Under a pallet car, two 11 mm motor cables and six 5 mm sensor leads come out of a round duct, 42 mm outside and 38 mm inside, and must be carried 960 mm to the facing wall of the next chassis beam. Some leave upwards on the way. The duct stands 5 mm out of the first beam's wall. Beside the cables runs a moving drive chain: its nearest edge is 39 mm to one side of the duct's axis, between 6 and 24 mm below that axis. The cables must not touch it. Nothing may hang more than 50 mm below the axis; 12 are made a year.

The cables need a floor, and a wall between them and the chain, while the top must stay open so that leads can leave anywhere. That makes a U of 2 mm S235, laser-cut and bent twice, 960 mm long, with its open ends welded to the beams.

Laid side by side the cables take 2 × 11 + 6 × 5 = 52 mm. The tray is 60 mm wide outside and 56 inside, so they lie in one layer and none has to be dug out from under another. Its outer face stays 9 mm from the chain.

With its underside 26 mm below the duct's axis, the floor lies 3 mm under the duct, and the cables run out without a step up. The 24 mm walls then end 2 mm below the axis, above the chain's upper edge.

The model, in FreeCAD:

```python
"""Cable tray, along y, with its underside on z = 0. The duct's axis lies at x = 0, z = 26; the duct comes out of the first beam's wall at y = -550, and the chain runs on the -x side."""

import math
import FreeCAD as App
import Part
from FreeCAD import Vector

BEAM_W = 60
LONG_X = (-580, 440)  # the middles of the two chassis beams, here along y
TRAY_T = 2
TRAY_H = 24
TRAY_W = 60
EDGE_BREAK = 0.3  # by hand, on sawn ends and on the outlines of sheet pieces that are too large for the tumbler


def bend_radius(t):
    return t if t < 6 else 8


def brushed(sheet, t, edge):
    """A sheet piece with its outline broken by `edge` on both sides; with 0 it stays as the laser leaves it."""
    if not edge:
        return sheet
    box = sheet.BoundBox
    outline = []
    for border in sheet.Edges:
        middle = border.CenterOfMass
        at_end = min(abs(middle.y - box.YMin), abs(middle.y - box.YMax)) < 0.01
        at_top = abs(middle.z - box.ZMax) < 0.01
        if (at_end or at_top) and not math.isclose(border.Length, t, abs_tol=1e-5):
            outline.append(border)
    return sheet.makeChamfer(edge, outline)


def channel(w, h, t, y0, y1):
    """A folded U along y, open at the top."""
    outer = Part.makeBox(w, y1 - y0, h, Vector(-w / 2, y0, 0))
    inner = Part.makeBox(w - 2 * t, y1 - y0, h, Vector(-w / 2 + t, y0, t))
    piece = outer.cut(inner).removeSplitter().Solids[0]
    for z, radius in ((0, bend_radius(t) + t), (t, bend_radius(t))):
        bends = [e for e in piece.Edges
                 if math.isclose(e.Length, y1 - y0, abs_tol=1e-5) and abs(e.CenterOfMass.z - z) < 1e-5
                 and abs(e.CenterOfMass.x) > w / 2 - t - 1e-5]
        piece = piece.makeFillet(radius, bends)
    return piece


def make_cable_tray(edge=EDGE_BREAK):
    return brushed(channel(TRAY_W, TRAY_H, TRAY_T, LONG_X[0] + BEAM_W / 2, LONG_X[1] - BEAM_W / 2), TRAY_T, edge)


result = make_cable_tray()
Part.show(result)
```
